Design the air duct round the rear of a servomotor, 2,000 a year, with no money for a forming tool. Datum: mounting face and shaft axis, y up.

The motor is 138 mm over its flats and ends at 296 mm. A 120 mm square fan between 335 and 374 mm blows forward over it; leave at least 10 mm for air at the sides and below. Stay within 100 mm to each side and 90 mm below.

Fixing points: pads at y = 50 with M4 threads at x = ±62, z = 163 and 178; housing flats at x = ±69, which may be pressed on; rear shield faces at y = ±68, z = 289.5, likewise.

A connector stands on top at z = 267, so stay open above it as far back as 283. Behind that, a removable roof and grille close the duct. They need M4 fixings at y = 73.5, x = ±52, z = 303 and 354, and on the sides at y = 0, z = 365. An M12 panel plug also needs a place.

Without a tool, it has to be folded sheet: 1.5 mm S355, laser-cut and bent with 1.5 mm inside radii.

The duct runs from 155 to 375 mm. It is 162 mm wide, with its floor 81 mm under the shaft, which leaves 10.5 mm for air at the sides and below. The corners are bevelled at 45°, and one upper bevel holds the M12 plug in a 12.2 mm hole.

Two tabs, 31 mm long, fold inward onto the pads. Behind them the sides rise to the upper bevels, which stay open between them for the connector. From 283 mm, lips turn inward at the top and carry the roof.

The tabs alone would leave 197 mm hanging free behind their last screws. So 5.4 mm holes take clinch nuts in the lips and the floor, for set screws that bear on the rear shield. Two more, in the sides, take screws that press on the housing. The rear edge is notched 2 mm for the grille's side ears.

CAD program (CadQuery, mm):

```python
"""Shroud."""

import math
import cadquery as cq

SHROUD_Z, SHROUD_END = 155, 375
HOUSING_ARM = 95
SKIN, BEND_R = 1.5, 1.5
SHROUD_HALF, SHROUD_BEVEL, ROOF_Y, SHOULDER_Y = 81, 21, 75, 52
LIP_Y = ROOF_Y - SKIN
LIP_X, LIP_EDGE = SHROUD_HALF - (LIP_Y - SHOULDER_Y), 38
ROOF_Z = 283
LIP_END = SHROUD_END - 4
BEVEL_Z, BEVEL_CLIP = 189, (11, 14)  # where the upper bevels begin; their corner's cut, along and across
TAB_L, TAB_X, TAB_SCREW_X, TAB_SCREW_Z = 31, 56, 62, (163, 178)
STRIP_T = 2.5
TAB_Y = HOUSING_ARM / 2 + STRIP_T
CLAMP_Z = 164
CLAMP_Y = -39
CLINCH_HOLE = 5.4
EAR_W = 30
EAR_NOTCH = 2
RELIEF = 2
EAR_SCREW_Z, ROOF_SCREW_X, ROOF_SCREW_Z = 365, 52, (303, 354)
M4_HOLE = 4.5
STEADY_X = 45
STEADY_Z = 289.5
FAN_PLUG_Z = 316
FAN_PLUG_HOLE = 12.2
TAB_SCREWS = [(side * TAB_SCREW_X, z) for side in (-1, 1) for z in TAB_SCREW_Z]
ROOF_SCREWS = [(side * ROOF_SCREW_X, z) for side in (-1, 1) for z in ROOF_SCREW_Z]
STEADIES = [(side * STEADY_X, STEADY_Z) for side in (-1, 1)]
BEVEL_W = math.hypot(SHROUD_HALF - LIP_X, LIP_Y - SHOULDER_Y)
BEVEL_SETBACK = (BEND_R + SKIN) * math.tan(math.radians(45 / 2))

FAN_PLUG_SEAT = cq.Plane(((SHROUD_HALF + LIP_X) / 2, (SHOULDER_Y + LIP_Y) / 2, FAN_PLUG_Z), (0, 0, 1), (1, 1, 0))

outer, corner = BEND_R + SKIN, SHROUD_HALF - SHROUD_BEVEL
outside = [(corner, -SHROUD_HALF), (SHROUD_HALF, -corner), (SHROUD_HALF, SHOULDER_Y), (LIP_X, LIP_Y)]
bevel, top = cq.Plane((SHROUD_HALF, SHOULDER_Y, 0), (-1, 1, 0), (1, 1, 0)), BEVEL_W - BEVEL_SETBACK

# the folded skin, open between the lips
shroud = (
    cq.Workplane("XY", origin=(0, 0, SHROUD_Z))
    .polyline(outside + [(-x, y) for x, y in reversed(outside)])
    .close()
    .extrude(SHROUD_END - SHROUD_Z)
    .edges("|Z")
    .fillet(outer)
    .faces("<Z or >Z")
    .shell(-SKIN)
)
shroud = shroud.cut(
    cq.Workplane("XY", origin=(0, LIP_Y, SHROUD_Z))
    .box(2 * LIP_EDGE, 2 * outer, SHROUD_END - SHROUD_Z, centered=(True, True, False))
)

for start, end in ((SHROUD_Z, ROOF_Z), (LIP_END, SHROUD_END)):  # the lip stays only under the roof
    lip = (
        cq.Workplane(bevel)
        .moveTo(1.5 * top, (start + end) / 2)
        .rect(top, end - start)
        .extrude(SHROUD_BEVEL, both=True)
    )
    shroud = shroud.cut(lip).cut(lip.mirror("YZ"))

clip = (
    cq.Workplane(bevel)
    .polyline([(top - BEVEL_CLIP[1], BEVEL_Z), (top, BEVEL_Z + BEVEL_CLIP[0]), (top, BEVEL_Z)])
    .close()
    .extrude(outer, both=True)
)
shroud = shroud.cut(clip).cut(clip.mirror("YZ"))

# room for the tabs, and the relief over their bends
shroud = shroud.cut(
    cq.Workplane("XY", origin=(0, TAB_Y - BEND_R, SHROUD_Z))
    .box(2 * SHROUD_HALF, SHROUD_HALF, BEVEL_Z - SHROUD_Z, centered=(True, False, False))
).cut(
    cq.Workplane("XY", origin=(0, TAB_Y - BEND_R - RELIEF, SHROUD_Z + TAB_L))
    .box(2 * SHROUD_HALF, RELIEF, BEVEL_Z - SHROUD_Z - TAB_L, centered=(True, False, False))
)

tab = (
    cq.Workplane("XY", origin=(0, 0, SHROUD_Z))
    .moveTo(SHROUD_HALF, TAB_Y - outer)
    .lineTo(SHROUD_HALF, TAB_Y - BEND_R)
    .tangentArcPoint((SHROUD_HALF - outer, TAB_Y + SKIN), relative=False)
    .lineTo(TAB_X, TAB_Y + SKIN)
    .lineTo(TAB_X, TAB_Y)
    .lineTo(SHROUD_HALF - outer, TAB_Y)
    .tangentArcPoint((SHROUD_HALF - SKIN, TAB_Y - BEND_R), relative=False)
    .lineTo(SHROUD_HALF - SKIN, TAB_Y - outer)
    .close()
    .extrude(TAB_L)
)
shroud = shroud.union(tab).union(tab.mirror("YZ"))

# ear notches
shroud = shroud.cut(
    cq.Workplane("XY", origin=(0, 0, SHROUD_END)).box(2 * SHROUD_HALF, EAR_W + RELIEF, 2 * EAR_NOTCH)
)

# holes through both sides
for y, z, d in ((CLAMP_Y, CLAMP_Z, CLINCH_HOLE), (0, EAR_SCREW_Z, M4_HOLE)):
    shroud = shroud.cut(
        cq.Workplane("YZ").center(y, z).circle(d / 2).extrude(SHROUD_HALF + outer, both=True)
    )

# holes in the tabs, the lips and the floor
for spots, y, d in (
    (TAB_SCREWS, TAB_Y, M4_HOLE),
    (ROOF_SCREWS + STEADIES, LIP_Y, CLINCH_HOLE),
    (STEADIES, -SHROUD_HALF, CLINCH_HOLE),
):
    shroud = shroud.cut(
        cq.Workplane("XZ", origin=(0, y, 0)).pushPoints(spots).circle(d / 2).extrude(outer, both=True)
    )

shroud = shroud.cut(cq.Workplane(FAN_PLUG_SEAT).circle(FAN_PLUG_HOLE / 2).extrude(outer, both=True))

result = shroud
```
